Floor of a camera head that pans on top of a robot's mast. The head weighs about 0.9 kg. Origin: the pan axis, at the lower face of the pan bearing. 30 a year.

- Bearing 6807 (35 × 47 × 7) is already on the mast, and its outer ring slides into this part. The inner ring must turn freely.
- The pan servo stands at a height of 12 mm, with M2.5 threads at (-15, ±11) and (-31, ±11). Its 20.5 mm horn reaches down on the axis.
- A plastic housing, 96 × 94 mm with 20 mm corner radii, stands at the same height. It has bosses for 2.9 mm tapping screws, 13 long, at (±35, ±34).
- An M12 cable gland enters from below at (0, 37).
- A terminal block stands on top, with holes for M3 at (±17, -28).
- Rain and wind.

Servo and housing both stand 12 mm above the bearing's lower face, so a flat 12 mm plate does the job. I laser-cut its outline from 6061-T6, to match the housing, and bore the bearing's seat on the mill.

The seat is 47.02 mm and 7 mm deep, a sliding fit. Behind it a 44 mm recess goes 1 mm deeper: the outer ring has a shoulder, and the inner ring touches nothing. A 22 mm hole lets the horn through. Under the servo 4 mm of metal remains.

Two servo screws are countersunk in the recess, where the bearing then covers them, and two in the underside. The housing's screws sit in 6.5 mm counterbores, 8 mm deep; through the remaining 4 mm a 13 mm screw bites 9 mm into its boss. The terminal block gets blind M3 threads, so no water comes up through them.

The part in CadQuery (millimetres):

```python
"""Pan plate."""

import cadquery as cq

LEAD_IN = 0.5
SLIDE = 0.02  # the play between a bearing's ring and a journal or seat on which it slides
PITCH = {2.5: 0.45, 3: 0.5, 4: 0.7, 5: 0.8, 6: 1, 8: 1.25, 10: 1.5}
CLEAR = {2.5: 2.9, 3: 3.4, 4: 4.5, 5: 5.5, 6: 6.6, 8: 9, 10: 11}
BEARINGS = {"688": (8, 16, 5), "6901": (12, 24, 6), "6002": (15, 32, 9), "6004": (20, 42, 12),
            "6803": (17, 26, 5), "6804": (20, 32, 7), "6807": (35, 47, 7), "6908": (40, 62, 12), "6910": (50, 72, 12)}  # ISO 15: bore, outside, width


def grid(xs, ys):
    return [(x, y) for x in xs for y in ys]


def shifted(points, by):
    return [(x + by[0], y + by[1]) for x, y in points]


PTZ_W = 96
PTZ_D = 94
PTZ_BASE_T = 12
PAN_BORE = BEARINGS["6807"][1] + SLIDE
PAN_FLOOR = 4
PTZ_SCREWS, PTZ_LEAD = grid((-35, 35), (-34, 34)), (0, 37)
HORN_D = 20.5
PAN_SCREWS = grid((-15, -31), (-11, 11))
HEAD_BLOCK_AT = (0, -28)
HEAD_BLOCK_SCREWS = grid((-17, 17), (0,))


def countersink(m):
    """Hole diameter, head diameter and angle."""
    return CLEAR[m], 2.24 * m + 0.1, 90  # ISO 10642


def tap_drill(m, pitch=None):
    return round(m - (pitch or PITCH[m]) + 0.001, 1)


def tap(body, points, m, depth):
    """A blind thread in the top face, drilled two pitches deeper."""
    body = body.faces(">Z").workplane(origin=(0, 0, 0)).pushPoints(points).hole(m, depth)
    return (
        body.faces(">Z").workplane(origin=(0, 0, 0))
        .pushPoints(points).hole(tap_drill(m), depth + 2 * PITCH[m])
    )


PAN_POCKET = PTZ_BASE_T - PAN_FLOOR

plate = (
    cq.Workplane("XY")
    .box(PTZ_W, PTZ_D, PTZ_BASE_T, centered=(True, True, False))
    .edges("|Z").fillet(20)
)

# bearing seat, pocket and horn opening, from below
plate = (
    plate.faces("<Z").workplane(origin=(0, 0, 0)).hole(PAN_BORE, BEARINGS["6807"][2])
    .faces("<Z").edges(cq.selectors.RadiusNthSelector(-1)).chamfer(LEAD_IN)
    .faces("<Z").workplane(origin=(0, 0, 0)).hole(44, PAN_POCKET)
    .faces("<Z").workplane(origin=(0, 0, 0)).hole(HORN_D + 1.5)
)

plate = plate.faces(">Z").workplane(origin=(0, 0, 0)).pushPoints([PTZ_LEAD]).hole(12)

# screws, with their heads below
plate = (
    plate.faces("<Z").workplane(origin=(0, 0, 0))
    .pushPoints(PTZ_SCREWS).cboreHole(CLEAR[3], 6.5, PAN_POCKET)
    .faces("<Z").workplane(offset=-PAN_POCKET, origin=(0, 0, 0))
    .pushPoints(PAN_SCREWS[:2]).cskHole(*countersink(2.5))
    .faces("<Z").workplane(origin=(0, 0, 0))
    .pushPoints(PAN_SCREWS[2:]).cskHole(*countersink(2.5))
)

plate = tap(plate, shifted(HEAD_BLOCK_SCREWS, HEAD_BLOCK_AT), 3, 7)

result = plate
```
